The balance checks its own sensitivity with a built-in weight of about 500 g. Its effect is stored at the factory, so its mass must stay constant but needn't be exact.

Datum: the weight's middle when lifted, with its axis running left to right.

- **Lifting fork:** two 1.5 mm cheeks, inner faces 32.25 mm from the middle, with right-angled notches for 8 mm rounds.
- **Seat on the weighing cell:** two cheeks, 18.5 to 20 mm from the middle, notched for a 25 mm round lying 2.2 mm lower. Once seated, the weight may touch nothing else.
- **Leaf spring:** presses on top with 1.7 N, within 12 mm of the middle.
- **Motor bracket:** its cheeks and nuts pass 8.5 mm or more below the axis, 38 to 45 mm from the middle.
- **Motor:** a 28 mm round, 40 to 59 mm to the right of the middle. Its axis is parallel to the weight's, 25 mm behind and 14.5 mm below.
- **Room:** 95 mm to either side, 13.5 mm to front and rear. The cell's magnet is 120 mm in front.

Dry air, 10 to 30 °C. 4,000 a year.

Turned from one bar of stainless 316, the weight has no joint that could loosen and doesn't rust. 316 is also barely magnetic. The cell's magnet would pull on a magnetic steel, and that pull would be read as mass.

The seat asks for a diameter of 25 mm. Between the fork's cheeks there is room for a body 61 mm long, which gives only about 240 g. The rest sits in two lobes outside, each 31 mm long and about 122 g. With the journals between them, that is 62.3 cm³ x 8.0 = 498 g. Both ends are alike, so each notch carries half.

Journals of 8 mm join body and lobes. The lobes start 49 mm from the middle, beyond the bracket and its nuts. Once seated, the right one clears the motor by 1.4 mm.

Where each journal meets the body, a cone widens from 8 to 14 mm. If the weight has shifted sideways, a cone touches the cheek, and comes free as the fork drops. A square shoulder would go on rubbing and spoil the reading. The weight is polished.

CAD program (OpenSCAD, mm):

```openscad
// Calibration weight. The origin is its middle; its axis, which runs left to right in the balance, is drawn along z.

$fn = 96;

WEIGHT_D = 25;
WEIGHT_L = 61;
TRUNNION_D = 8;
TRUNNION_L = 18.5;
LOBE_L = 31;

r = WEIGHT_D / 2;
pin = TRUNNION_D / 2;
half = WEIGHT_L / 2;
lobe = half + TRUNNION_L;
end = lobe + LOBE_L;

// 500 g: a body between the fork's cheeks, whose conical shoulders fall clear of them as the fork drops, and a lobe beyond each trunnion.
weight_profile = [
    [r, half - 0.5],
    [r - 0.5, half],
    [pin + 3, half],
    [pin, half + 1.4],
    [pin, lobe],
    [r - 0.5, lobe],
    [r, lobe + 0.5],
    [r, end - 0.5],
    [r - 0.5, end],
    [0, end]
];

rotate_extrude()
    polygon(concat(
        [for (i = [len(weight_profile) - 1 : -1 : 0]) [weight_profile[i][0], -weight_profile[i][1]]],
        weight_profile
    ));
```
